- A coil spring presses a vehicle's drive wheel to the floor. This part takes one end of that spring.
- Spring: 62 mm outside, 48 mm inside, standing square on the part. A round steel boss, 45 mm across, joins the part at the spring's axis and locates the coil.
- Support: a flat steel face parallel to the spring's axis and 40 mm from it, at least 80 mm wide; the two are never parted.
- Load: 892 N at rest, 1260 N with the wheel fully up, many times a day.
- Room: the tyre comes within 60 mm of the spring's axis.
- Workshop floor, dust and some damp.
- 160 a year.

The seat is a bracket loaded 40 mm from its weld. A square of 80 x 80 x 8 mm carries it, laser cut from S235 with a 16 mm hole for the boss's weld, welded along one edge and powder coated with its neighbours.

At the weld the bending moment is 1260 x 40 = 50 400 Nmm. The section modulus is 80 x 8² / 6 = 853 mm³, so the stress is 59 MPa, a quarter of the steel's yield. That leaves room for the weld's notch under repeated load. It takes a fillet of 4 mm throat on both faces of the plate: a single one has a modulus of only 80 x 4² / 6 = 213 mm³, and would see 236 MPa, the yield itself.

The 80 mm side sets the spring's axis at the required 40 mm and leaves 9 mm of plate around the coil. It also stays 20 mm clear of the tyre. The welded boss centres the spring. The coil runs 1.5 mm from the boss, and a fillet there would lift it, so the boss is plug welded from the far side, through a 16 mm hole in the plate's middle. At twice the plate's thickness, the hole lets the arc reach the boss. It costs little strength: half the load bears beyond the hole's middle, on average 17.5 mm out, and 630 x 17.5 = 11 025 Nmm on the remaining 64 x 8² / 6 = 683 mm³ makes 16 MPa, well below the 59 at the edge's weld.

The model, in CadQuery:

```python
"""Spring seat."""

import cadquery as cq

SEAT_PLATE = (80, 80, 8)
PLUG_HOLE = 16  # the boss is plug welded through it from the far side, as the coil leaves no room for a fillet


def make_spring_seat():
    width, length, t = SEAT_PLATE
    return cq.Workplane("XY").rect(width, length).circle(PLUG_HOLE / 2).extrude(t)


result = make_spring_seat()
```
